- Job: clamp the fixed axle of a hub motor up against the underside of a robot's wheel arm, so that it neither turns nor tilts.
- Datum: the axle's centre.
- Axle: 16 mm steel, with a flat 6 mm above its centre. The flat lies on the arm.
- Arm: aluminium, with a flat underside 28 mm wide along the axle, which reaches 23 mm ahead of the axle's centre and 22 mm behind it. It may be tapped 12 mm deep.
- Motor torque on the axle: 7 N m at peak, both ways.
- Tyre load: up to 200 N, 53 mm outboard of the arm's middle.
- Free room below the axle's centre: 25 mm.
- The wheel must come off for service. 200 pieces a year, indoor use.

Torque is held by pressing the flat against the arm. The flat is 2 × √(8² − 6²) = 10.6 mm wide, so 7 N m needs at least 7/0.0053 = 1.3 kN of clamping. Four M5 screws, tightened to 1.2 N m with thread lock, pull about 1.2/(0.2 × 0.005) = 1.2 kN each: 4.8 kN in all, over three times that. They stand 16 mm apart along the axle, where the tyre's 10.6 N m asks about 660 N of one pair.

The cap is milled from 6061-T6 flat bar. Its groove has the axle's 8 mm radius and straight sides above, so the cap slides on from below. Its top stops 5.5 mm above the centre, 0.5 mm short of the arm. Without that gap the cap could meet the arm before it grips the axle.

There are 6 mm of metal under the groove, and they set the screws' torque. If the axle bears only on the groove's bottom, 2.4 kN each side, 15 mm out, bends the cap there with 36 N m: 36,000/(28 × 6²/6) = 214 MPa, against a yield of 276 MPa. The 5 N m that is usual for M5 would bend the cap for good, so the drawing must state 1.2 N m. The screw holes, 15 mm each side of the axle, have 4.25 mm of wall toward both the groove and the cap's end. The cap is 28 mm wide, like the arm, and 44 mm long, so it ends level with the arm behind.

CAD program (build123d, mm):

```python
"""Axle cap."""

from build123d import *

UP = (0, 0, 1)
SIDES = (1, -1)
HANGING = (Align.CENTER, Align.CENTER, Align.MAX)


def corners(x, y, centre=(0, 0)):
    return [(centre[0] + i * x, centre[1] + j * y) for j in SIDES for i in SIDES]


def seat(point, way=UP):
    """A place whose z axis points that way."""
    return Plane(point, z_dir=way).location


def level(points, z, way=UP, frame=Pos()):
    return [frame * seat((x, y, z), way) for x, y in points]


CLEAR = {2.5: 2.9, 2.9: 3.2, 3: 3.4, 3.5: 3.9, 4: 4.5, 5: 5.5, 6: 6.6, 8: 8.4}  # clearance holes
AXLE_D = 16
ARM_W = 28
AXLE_HOLES, CAP_L, CAP_UNDER, CAP_OVER = corners(8, 15), 44, 14, 5.5


def bores(d, depth, places):
    """Holes in the open part, down from each place."""
    with Locations(*places):
        Cylinder(d / 2, depth, align=HANGING, mode=Mode.SUBTRACT)


def block(xs, ys, zs, mode=Mode.ADD):
    """A box between two values on each axis."""
    with Locations(tuple(sum(span) / 2 for span in (xs, ys, zs))):
        Box(*(abs(b - a) for a, b in (xs, ys, zs)), mode=mode)


with BuildPart() as part:
    block((-ARM_W / 2, ARM_W / 2), (-CAP_L / 2, CAP_L / 2), (-CAP_UNDER, CAP_OVER))
    with BuildSketch(Plane.YZ):
        with Locations((0, AXLE_D / 2)):
            SlotCenterToCenter(AXLE_D, AXLE_D, rotation=90)
    extrude(amount=ARM_W, both=True, mode=Mode.SUBTRACT)
    bores(CLEAR[5], CAP_UNDER + CAP_OVER, level(AXLE_HOLES, CAP_OVER))

result = part.part
```
